Please design the working surface of a welding table, 2000 x 1000 mm. Take the centre of its upper face as datum, x along the length.

Clamping bolts fit bores of 28.00 to 28.05 mm, at a pitch of 100 within 0.05. The main grid runs to x = ±950, y = ±450; a second grid, offset by 50, runs to ±900, ±400. The bolts grip exactly 25 mm and need a 31 mm chamfer at both ends.

Underneath, 25 mm thick sides stand flush with all four edges. Ribs 12.7 thick run along y = 0 and across at x = 0 and ±500. Under each bore that they cross, they are cut away 44 wide and 40 deep to clear the bolt's tip. The finished top must be flat within 0.2 mm per square metre, carry 1600 kg in the middle, and resist spatter, scratches and damp. Welders set out work on it by eye. We build 300 a year.

The bolts' grip fixes the thickness at 25 mm, so stiffness has to come from the ribs and sides. I weld the plate to them, which calls for a weldable steel: S355.

Welding moves things by more than 0.05 mm. The plate is therefore flame cut with stock on its face, and only its back and seam edges are machined first. Facing and boring follow on the welded, stress-relieved top, from one datum. Nitriding then hardens the surface.

The two grids give 200 + 171 = 371 bores, each opened from 28 to 31 mm at both ends. The lower edge is bevelled 2 mm inward and 1.2 mm up, half of the vee that holds the outer seam after milling.

For setting out, V-shaped lines 1 wide and 0.5 deep run every 100 mm both ways and cross at the second grid's holes. The finished plate weighs about 347 kg.

The model, in CadQuery:

```python
"""Top plate."""

import cadquery as cq

LENGTH = 2000
WIDTH = 1000
PLATE = 25  # plate and aprons: the grip of a system 28 clamping bolt
GRID, BORE = 100, 28  # weld table system 28
MOUTH = 31  # chamfer at both ends of each bore; the clamping bolt locks on the inner one
LINE_W, LINE_DEPTH = 1, 0.5  # engraved grid lines
VEE_DEPTH, VEE_W = 2, 1.2  # what milling leaves of each flank of a seam's vee; the weld that fills it flush is left out


def row(count):
    """Centred places at the grid's pitch."""
    return [(i - (count - 1) / 2) * GRID for i in range(count)]


def five_hole_pattern(length, width):
    """Holes in the middle of each grid square and at each crossing."""
    nx, ny = length // GRID, width // GRID
    return [(x, y) for less in (0, 1) for y in row(ny - less) for x in row(nx - less)]


def fixture_bore():
    """A system 28 bore through a wall that hangs under z = 0."""
    r, c = BORE / 2, (MOUTH - BORE) / 2
    return (
        cq.Workplane("XZ")
        .polyline([(0, 0), (0, -PLATE), (r + c, -PLATE), (r, c - PLATE), (r, -c), (r + c, 0)])
        .close()
        .revolve(360, (0, 0, 0), (0, 1, 0))
    )


def grooved_slab(plane, across, along):
    """A slab under z = 0 with grid lines along its top and bevels along its lower edges."""
    half = across / 2
    points = [(-half, 0)]
    for u in row(across // GRID - 1):
        points += [(u - LINE_W / 2, 0), (u, -LINE_DEPTH), (u + LINE_W / 2, 0)]
    points += [
        (half, 0),
        (half, VEE_W - PLATE),
        (half - VEE_DEPTH, -PLATE),
        (VEE_DEPTH - half, -PLATE),
        (-half, VEE_W - PLATE),
    ]
    return cq.Workplane(plane).polyline(points).close().extrude(along / 2, both=True)


bore = fixture_bore().val()
bores = (
    cq.Workplane("XY")
    .pushPoints(five_hole_pattern(LENGTH, WIDTH))
    .eachpoint(lambda loc: bore.moved(loc))
)
plate = (
    grooved_slab("XZ", LENGTH, WIDTH)
    .intersect(grooved_slab("YZ", WIDTH, LENGTH))
    .cut(bores)
)

result = plate
```
